Pool owners undo this nut with wet hands to clean the turning hose joint of their cleaner. Heights are from the top of the housing's neck.

- Neck thread: right-hand trapezoidal, 54 × 4 mm, root Ø50.2, flanks 15°, three turns, from about −14 to −2 mm. The housing widens to Ø63 at −18.5 mm.
- A washer, Ø50.2 and 2 mm thick, lies on the neck; clamp its rim.
- On the washer turns the flange of a hose pipe, Ø46.4, 3 mm thick at its root. It must turn freely but stay captive against a 40 N pull.
- The pipe, Ø38.1, goes on upward; the hose's cuff starts at 125 mm.
- Chlorinated or salt water, sun, no tools.
- 50,000 a year.

The nut does two jobs that must not mix: clamp the washer hard and leave the flange loose. A shoulder inside presses only on the washer's rim, outside the flange. Above it, ten ribs end 0.45 mm clear of the flange and take the 40 N pull on about 50 mm², under 1 MPa. The ribs run out in the cone below the lip, so the core draws straight out.

I mould it in UV-stabilised PP: the pool's chlorine leaves it alone, but plain PP would turn brittle in the sun. The thread overlaps the neck's by 1.6 mm all round. Stripping it off a core would stretch the nut by more than 7%, so the bore is moulded plain and the thread is turned afterwards, running out into a 6 mm relief.

For grip it is 60 mm long, tapers from 63 to 46 mm and has ten flutes, 1.1 mm deep. The lip clears the pipe by 0.3 mm and guides it. Nothing but tightness locks the nut.

CAD program (CadQuery, mm):

```python
"""Hand nut. Clamps the thrust washer on the body's neck; the ends of its inner ribs trap the outer pipe's flange, with play.

Z runs up the neck's axis; the neck's top, the brief's zero, lies at Z = 208.5.
"""

import math
import cadquery as cq

CORE_DRAFT = math.tan(math.radians(0.55))
PLAY = 0.2
SHOULDER, NECK_TOP = 190, 208.5
THREAD_R = 27
THREAD_ROOT_R = 25.1
THREAD_PLAY = 0.3
THREAD_PITCH, THREAD_FROM, THREAD_FLANK, THREAD_TURNS = 4, SHOULDER + 4.5, math.tan(math.radians(15)), 3
WASHER_THICK = 2
WASHER_TOP, SWIVEL_FLANGE_R, SWIVEL_FLANGE = NECK_TOP + WASHER_THICK, 23.2, 3
PIPE_R = 38.1 / 2
PIPE_FROM = WASHER_TOP + PLAY
NUT_FROM = SHOULDER + 1
NUT_TO = 251
NUT_SKIN = [(31.6, NUT_FROM), (28.8, 220), (22.9, NUT_TO)]
NUT_CLAMP_R, NUT_BORE_R, NUT_ROOT_R, NUT_RELIEF = SWIVEL_FLANGE_R + 0.5, THREAD_ROOT_R + THREAD_PLAY, THREAD_R + THREAD_PLAY, 1.5 * THREAD_PITCH
NUT_THREAD_FROM = THREAD_FROM - 2 * THREAD_PITCH + PLAY - 0.02  # so that it bears on the underside of the neck's thread
FLUTES, FLUTE_DEPTH, FLUTE_FROM = 10, 1.1, 193.5


def polar(radius, angle):
    return radius * math.cos(math.radians(angle)), radius * math.sin(math.radians(angle))


def flute_section(radius, at):
    floor, mouth = radius - FLUTE_DEPTH, radius + 0.6
    return (
        cq.Workplane("XY", origin=(0, 0, at))
        .moveTo(*polar(floor, -80 / FLUTES))
        .threePointArc((floor, 0), polar(floor, 80 / FLUTES))
        .lineTo(*polar(mouth, 100 / FLUTES))
        .lineTo(*polar(mouth, -100 / FLUTES))
        .close()
        .val()
    )


def around(body, start):
    """Copies of the body about the Z axis, one for each flute."""
    shape = body.val()
    return cq.Workplane("XY").polarArray(0, start, 360, FLUTES).eachpoint(lambda place: shape.moved(place))


def thread_width(radius, play):
    """The width of the neck's ridge at that radius, widened by play."""
    return THREAD_PITCH / 2 - PLAY + play - (2 * radius - THREAD_R - NUT_BORE_R) * THREAD_FLANK


def thread_ridge(crest_r, play, station, half_turns):
    """A right-hand ridge that starts on the -Y side, half a turn at a time."""
    root_r = THREAD_ROOT_R - 0.3
    root, crest = (thread_width(radius, play) / 2 for radius in (root_r, crest_r))
    half_turn = (
        cq.Workplane("XZ")
        .polyline([(root_r, -root), (crest_r, -crest), (crest_r, crest), (root_r, root)])
        .close()
        .sweep(cq.Wire.makeHelix(THREAD_PITCH, THREAD_PITCH / 2, THREAD_ROOT_R), isFrenet=True)
        .val()
    )
    return cq.Workplane("XY").newObject([
        half_turn.moved(cq.Location(cq.Vector(0, 0, station + k * THREAD_PITCH / 2), cq.Vector(0, 0, 1), 180 * k - 90))
        for k in range(half_turns)
    ])


def nut_blank():
    """The hand nut as it is moulded, with a plain bore."""
    lip_r, ribs_from = PIPE_R + 0.3, PIPE_FROM + SWIVEL_FLANGE + PLAY
    cone = [(lip_r, NUT_TO), (lip_r + 0.1, NUT_TO - 3), (NUT_CLAMP_R - 0.3, 233), (NUT_CLAMP_R, WASHER_TOP)]
    room = [*cone, (NUT_BORE_R - 0.2, WASHER_TOP), (NUT_BORE_R + 0.1, NUT_FROM + 1.4), (NUT_ROOT_R + 0.3, NUT_FROM)]

    flute = (
        cq.Workplane("XY", origin=(0, 0, FLUTE_FROM))
        .box(100, 100, 100, centered=(True, True, False))
        .intersect(cq.Solid.makeLoft([flute_section(radius, at) for radius, at in NUT_SKIN]))
    )

    # it runs out in the cone below the lip, so that the core draws freely
    ribs_to = cone[1][1]
    spread = 2 * (ribs_to - ribs_from) * CORE_DRAFT
    rib_room = (
        cq.Workplane("XZ")
        .polyline([(0, WASHER_TOP), *((r + 1, at) for r, at in cone[:0:-1]), (0, ribs_to)])
        .close()
        .revolve(360, (0, 0), (0, 1))
    )
    rib = (
        cq.Workplane("XY", origin=(lip_r + 3.7, 0, ribs_from))
        .rect(6.4, 1.6)
        .workplane(offset=ribs_to - ribs_from)
        .rect(6.4 + spread, 1.6 + spread)
        .loft(ruled=True)
        .intersect(rib_room)
    )

    return (
        cq.Workplane("XZ")
        .moveTo(*NUT_SKIN[0])
        .threePointArc(*NUT_SKIN[1:])
        .polyline(room, includeCurrent=True)
        .close()
        .revolve(360, (0, 0), (0, 1))
        .cut(around(flute, 180 / FLUTES))
        .union(around(rib, 90 / FLUTES))
    )


# Three turns of thread, 1.6 mm deep in the neck's, are too deep to strip off a core, so they are cut into a relief
relief = cq.Workplane("XY", origin=(0, 0, WASHER_TOP - NUT_RELIEF)).circle(NUT_ROOT_R + 0.05).extrude(NUT_RELIEF)
nut = (
    nut_blank()
    .cut(thread_ridge(NUT_ROOT_R, 2 * PLAY, NUT_THREAD_FROM, 2 * THREAD_TURNS + 4))
    .cut(relief)
)

result = nut
```
